Four lithium packs have to sit side by side across the cargo floor of a drone, and they need something to sit in. Each pack is 224 mm long, 90 mm wide and 163 mm high and weighs 4.7 kg.

The tray rests on two rails that run lengthwise. Their centres are 202 mm to each side of the middle, they are 16 mm wide and stand 8 mm above the floor. They have M5 threads every 40 mm. Two hold-down straps cross the packs 120 mm apart and share the tray's screws. Leave 8 mm at each end of the packs for foam, as they swell.

The floor has openings under the packs, so the tray has to bridge from rail to rail without sagging onto it. Count on 3 g. We need 60 a year, as light as is sensible.

At 3 g the packs press with 553 N. Over the 388 mm between the rails that is 27 N m. A flat sheet would sag, so the front and rear edges are bent up to 32 mm. They stiffen the tray and stop the packs from sliding. With these flanges the stress is about 31 MPa and the sag 0.3 mm, well inside the 8 mm gap.

Aluminium 5052-H32, 1.5 mm thick, takes an inside bend radius of 1.5 mm. The part is one laser-cut blank with two bends, so it needs no tool of its own.

Inside, the tray is 240 mm long: 224 mm of pack and 8 mm of foam at each end. It is 420 mm wide and reaches the outer edges of the rails. Four 5.5 mm holes, 120 x 404 mm apart, take the screws. Eight 66 mm windows, two under each pack, save weight.

The model, in OpenSCAD:

```openscad
// Battery tray.

$fn = 96;

CLEAR_5 = 5.5;
PAD_GAP = 8;
RAIL = [16, 8];
RAIL_Y = 202;
PACK = [224, 90, 163];
TRAY = 1.5;
TRAY_WINDOW = 66;
STRAP_PITCH = 120;
TRAY_HEIGHT = 32;

eps = 0.01;

tray_x = PACK[0] / 2 + PAD_GAP + TRAY;  // outer face of the side walls
tray_length = 2 * RAIL_Y + RAIL[0];

function about(middle, size) = [middle - size / 2, middle + size / 2];
function pack_y() = [for (k = [0:3]) (k - 1.5) * PACK[1]];

// A upright channel profile with rounded bottom corners.
module channel(half_width, bottom, top, radius) {
    hull() {
        for (s = [-1, 1])
            translate([s * (half_width - radius), bottom + radius])
                circle(radius);
        translate([-half_width, top - 1])
            square([2 * half_width, 1]);
    }
}

// The section of the bent sheet, with an inner bend radius of one thickness.
module bent_section(thickness, radius) {
    difference() {
        channel(tray_x, 0, TRAY_HEIGHT, radius + thickness);
        channel(tray_x - thickness, thickness, TRAY_HEIGHT + eps, radius);
    }
}

module hole(d) {
    translate([0, 0, -eps])
        cylinder(d = d, h = TRAY + 2 * eps);
}

module tray() {
    difference() {
        rotate([90, 0, 0])
            linear_extrude(tray_length, center = true)
                bent_section(TRAY, TRAY);

        for (x = about(0, STRAP_PITCH), y = about(0, 2 * RAIL_Y))
            translate([x, y, 0])
                hole(CLEAR_5);

        for (x = about(0, PACK[0] / 2), y = pack_y())
            translate([x, y, 0])
                hole(TRAY_WINDOW);
    }
}

tray();
```
